This box is the base of a hand-worked cherry pitter. It catches stones and juice, shows how full it is, and carries the top. We need 60,000 a year.

Datum: counter z = 0, front face of the top's skirt x = 0, centreline y = 0.
- The skirt sits on the rim at z = 130: x 0 to 151, y ±50.5, rear bowed 4 mm, corner radii 10 front, 25 rear. A lip 5.5 mm deep hangs 1.35 mm inside that outline.
- A tab on the top fills a front opening: half-round, radius 21.5 about z = 122.5, widening to ±24.8 at the rim.
- Four rubber feet, with plugs 16.3 mm across and 3.2 mm high, sit at x 11.5, y ±39 and x 133, y ±32. They hold the underside at z = 5.

Load: up to 200 N, leaning 30°, aimed at x = 112 on the counter. Capacity below the opening: 1 litre. Fruit acid, hand washing.

The contents must be visible and the box stiff, so it is clear SAN, injection moulded in a polished straight-pull mould. The wall is 2 mm thick and drafted 1°, which lets the deep core draw.

At the rim the wall reaches 1 mm outside the skirt's outline and 1 mm inside it. The skirt bears on it, and the lip drops in with 0.35 mm of play a side.

The front notch follows the tab with 0.4 mm of clearance. It is open to the rim, so it needs no slide, and its round bottom avoids sharp corners in a brittle plastic. Below it the box holds about 1.28 litres.

The foot sockets are 16 mm across, 0.3 mm under the plugs, and 3.5 mm deep. That is deeper than the 2 mm floor, so the floor rises over each in a 22 mm boss and keeps 2 mm above the socket. A thin 14 mm pad in the middle of the floor lies opposite the gate.

The model, in CadQuery:

```python
"""Container."""

from math import radians, sqrt, tan
import cadquery as cq

WALL = 2
LENGTH, WIDTH, BOW, FRONT_R, REAR_R = 151, 101, 4, 10, 25
FLOOR = 5
RIM = 130
RIM_OUT, BOX_DRAFT, NOTCH_R, NOTCH_Z, NOTCH_PLAY = 1, 1, 21.5, 122.5, 0.4
FEET = [(x, side * y) for x, y in ((11.5, 39), (133, 32)) for side in (-1, 1)]
BOSS_D = 22
GATE_PAD_D = 14
SOCKET_D = 16
SOCKET_H = 3.5


def block(out, z0):
    """The body's outline from z0 to the rim, widening upward, standing `out` beyond the skirt at the rim."""
    grow = out - (RIM - z0) * tan(radians(BOX_DRAFT))
    half = WIDTH / 2 + grow
    rear = LENGTH + grow
    bow_r = ((WIDTH / 2) ** 2 + BOW**2) / (2 * BOW) + grow
    corner = rear - bow_r + sqrt(bow_r**2 - half**2)
    plan = (
        cq.Sketch()
        .segment((-grow, -half), (corner, -half))
        .arc((corner, -half), (rear, 0), (corner, half))
        .segment((corner, half), (-grow, half))
        .close()
        .assemble()
        .vertices(">X")
        .fillet(REAR_R + grow)
        .reset()
        .vertices("<X")
        .fillet(FRONT_R + grow)
        .reset()
    )
    return (
        cq.Workplane("XY", origin=(0, 0, z0))
        .placeSketch(plan)
        .extrude(RIM - z0, taper=-BOX_DRAFT)
    )


def notch():
    """The U below the rim: the container's notch round the housing's tab."""
    r, z = NOTCH_R + NOTCH_PLAY, NOTCH_Z
    return (
        cq.Workplane("YZ", origin=(-2 * WALL, 0, 0))
        .moveTo(-r, z)
        .threePointArc((0, z - r), (r, z))
        .lineTo(r + 0.3, RIM - 3)
        .lineTo(r + 3.3, RIM)
        .lineTo(-r - 3.3, RIM)
        .lineTo(-r - 0.3, RIM - 3)
        .close()
        .extrude(4 * WALL)
        .edges("|X")
        .edges(">>Z[-2]")
        .fillet(5)
    )


def container_room():
    bosses = (
        cq.Workplane("XY", origin=(0, 0, FLOOR))
        .pushPoints(FEET)
        .circle(BOSS_D / 2)
        .extrude(SOCKET_H + WALL, taper=2)
    )
    # pad opposite the gate
    pad = (
        cq.Workplane("XY", origin=(LENGTH / 2, 0, FLOOR + WALL))
        .circle(GATE_PAD_D / 2)
        .extrude(0.5, taper=70)
    )
    room = block(RIM_OUT - WALL, FLOOR + WALL).faces("<Z").edges().fillet(1)
    return room.cut(bosses).cut(pad)


sockets = (
    cq.Workplane("XY", origin=(0, 0, FLOOR))
    .pushPoints(FEET)
    .circle(SOCKET_D / 2)
    .extrude(SOCKET_H)
)

result = (
    block(RIM_OUT, FLOOR)
    .faces("<Z")
    .edges()
    .fillet(1.2)
    .cut(container_room())
    .cut(sockets)
    .cut(notch())
)
```
